Coolant that runs under the foot of a factory arm must not get past its flat steel bottom plate, so the joint between plate and base casting needs a seal; the yearly number is 1,500. Measured from the arm's vertical axis, the plate is a disc of 87 mm radius joined to a tail that reaches 144 mm back and 60 mm to each side, with 11 mm corners. Seven M4 screws clamp it: five at 82 mm radius, at 0°, ±60° and ±120° from the front, and two 128 mm back, 55 mm to each side. The casting's opening leaves a land about 10 mm wide inside the plate's edge, and the gap between the two is 0.8 mm once the screws are tight.

The joint is flat and the gap small, so a sheet gasket will do; a moulded ring would need a groove in the casting. Nitrile stands up to oil and coolant, and a simple cutting die makes the whole outline with its holes in one stroke.

The sheet is 1 mm thick. Squeezed to 0.8 mm it gives up a fifth of its thickness, which takes up small errors in plate and casting.

The outside follows the plate. The inside is the same outline set in by 10 mm, so the rubber covers the land without hanging into the opening. The seven 4.5 mm holes keep 2.75 mm of rubber to the nearest edge on either side, so the seal isn't broken at a screw. The screws also hold the gasket in place, so it needs no glue and comes off with the plate.

CAD program (OpenSCAD, mm):

```openscad
// Bottom gasket.

$fn = 360;

RUBBER = 1;
CLEAR_4 = 4.5;

BOTTOM_R = 87;
BOTTOM_BACK = -144;
BOTTOM_HALF = 60;
BOTTOM_CORNER = 11;
BOTTOM_SPOTS = [
    for (a = [-120, -60, 0, 60, 120]) 82 * [cos(a), sin(a)],
    [-128, 55],
    [-128, -55]
];

// A rectangle with half sides a and b and corners of radius r, grown all round.
module rounded(a, b, r, grow = 0) {
    offset(r = r + grow)
        square([2 * (a - r), 2 * (b - r)], center = true);
}

module bottom_outline(grow = 0) {
    circle(r = BOTTOM_R + grow);
    translate([BOTTOM_BACK + 60, 0])
        rounded(60, BOTTOM_HALF, BOTTOM_CORNER, grow);
}

linear_extrude(height = RUBBER)
    difference() {
        bottom_outline();
        bottom_outline(-10);
        for (spot = BOTTOM_SPOTS)
            translate(spot)
                circle(d = CLEAR_4);
    }
```
